- Lid for a small sealed box that holds a battery-powered motion recorder. Someone checks the recorder's lamp and the seal on the bench, with the box closed.
- Datum: the centre of the box's top face. The room inside is 58 x 62 mm.
- A sponge ring, 3 x 3 mm, lies in a 2 mm deep groove 3 mm outside that room. It pushes back with 0.15 N/mm when squeezed by a third.
- Four M2.5 inserts, 4 mm long, at (±33.5, ±35.5) mm.
- The box is lowered through a tight opening, and screw heads beside it need a key from above: stay within ±38 mm across and ±40 mm along.
- Damp air, occasional drips. One a year.

Lamp and seal must be seen with the box shut, so the lid is clear acrylic, laser-cut from sheet.

Stiffness sets the thickness. Between screws 71 mm apart the sponge pushes up with 0.15 N/mm. At 4 mm thick, even a strip 20 mm wide along the edge bends only about 0.15 mm, so the sponge keeps some 28% of squeeze at mid-span. An M2.5 x 8 screw also passes 4 mm of lid and fills the 4 mm insert.

The outline is 74 x 78 mm, 3.5 mm outside the screw centres, with corners rounded about them. It stays inside the space for the keys. The holes are 2.9 mm, which gives the screws some play, since acrylic cracks if a screw forces it sideways.

The underside is flat. The groove belongs to the box, so the lid needs no milling and can go on either way round.

CAD program (build123d, mm):

```python
"""Logger lid. Clear, so that lamp and gasket can be checked on the bench."""

from build123d import *

CLEAR = {2.5: 2.9, 3: 3.4, 4: 4.5, 5: 5.5, 10: 10.5}
BOX_SCREWS = (67, 71)
BOX_COLUMN = 7
LID_T = 4


def lid_outline():
    with BuildSketch() as sketch:
        RectangleRounded(BOX_SCREWS[0] + BOX_COLUMN, BOX_SCREWS[1] + BOX_COLUMN, BOX_COLUMN / 2)
    return sketch.sketch


with BuildPart() as part:
    extrude(lid_outline(), amount=LID_T)
    with GridLocations(*BOX_SCREWS, 2, 2):
        Hole(CLEAR[2.5] / 2)

result = part.part
```
